Four posts hold the top plate of a quadcopter's body above its floor, two at the nose and two at the tail.

- Distance between the plates: 24 mm.
- An M3 screw enters each end by up to 5.6 mm.
- At the tail, a soft mount with 5.7 mm bores slides over the posts.
- At the nose, a camera screw with a 4 mm head must be drawn out sideways past the post. Its axis runs 4.7 mm from the post's axis, 10.8 mm above the floor.
- Load: up to 70 N along the post when the aircraft pulls up with its battery and cargo.
- 80,000 a year, the same part at nose and tail.

The camera screw shapes this post. The tail mount allows 5.5 mm outside diameter, but a post of that size reaches 2.75 mm toward a screw head that needs 2 mm, and only 4.7 mm is there. I therefore turn the middle down to 4 mm, which leaves 0.7 mm for the head to pass. The waist runs from 6.3 to 17.7 mm up, well to either side of the screw.

The ends stay at 5.5 mm, where the threads need the wall. They are knurled, 5.5 mm over the crests, so that the round post can be held while its screws are tightened; the model leaves the knurl out. A 2.5 mm hole runs right through, the tapping size for M3, and each end is threaded 6.3 mm deep, beyond the screw's reach.

The thinnest section is where thread meets waist, about 5.5 mm². At 70 N it sees 13 MPa, so 6061-T6 bar is ample. The post is the same from either end.

The model, in build123d:

```python
"""Long standoff."""

import math
from build123d import *

BAY = 24
POST_D, POST_WAIST, POST_END, POST_THREAD = 5.5, 4, 4.8, 6.3
LEAD_IN = 0.3
UP = (Align.CENTER, Align.CENTER, Align.MIN)


def outline(corners):
    """A face inside corners (x, y) or (x, y, radius)."""
    points, runs = [Vector(c[0], c[1]) for c in corners], []
    for k, (corner, p) in enumerate(zip(corners, points)):
        a, b = (points[k - 1] - p).normalized(), (points[(k + 1) % len(points)] - p).normalized()
        half = math.acos(max(-1, min(1, a.dot(b)))) / 2
        r = corner[2] if len(corner) > 2 else 0
        if half > math.pi / 2 - 1e-6:
            continue
        reach = r / math.tan(half)
        runs.append((p + a * reach, p + (a + b).normalized() * (r / math.sin(half) - r), p + b * reach))
    edges = []
    for (start, middle, end), following in zip(runs, runs[1:] + runs[:1]):
        if (end - start).length > 1e-6:
            edges.append(Edge.make_three_point_arc(start, middle, end))
        edges.append(Edge.make_line(end, following[0]))
    face = Face(Wire(edges))
    return face if face.normal_at().Z > 0 else -face


def turned(profile):
    """A solid of revolution about z from corners (radius, z)."""
    return Solid.revolve(Plane.XZ * outline(profile), 360, Axis.Z)


def standoff_profile(length):
    """Radius and height along the outside: two knurled ends and a waist."""
    r, step = POST_D / 2, (POST_D - POST_WAIST) / 2
    half = [(r - LEAD_IN, 0), (r, LEAD_IN), (r, POST_END), (r - step, POST_END + 2 * step)]
    return half + [(x, length - z) for x, z in half[::-1]]


length = BAY

with BuildPart() as post:
    add(turned([(0, 0), *standoff_profile(length), (0, length)]))
    Cylinder(1.25, length, align=UP, mode=Mode.SUBTRACT)
    with Locations((0, 0, 0), (0, 0, length - POST_THREAD)):
        Cylinder(1.5, POST_THREAD, align=UP, mode=Mode.SUBTRACT)

result = post.part
```
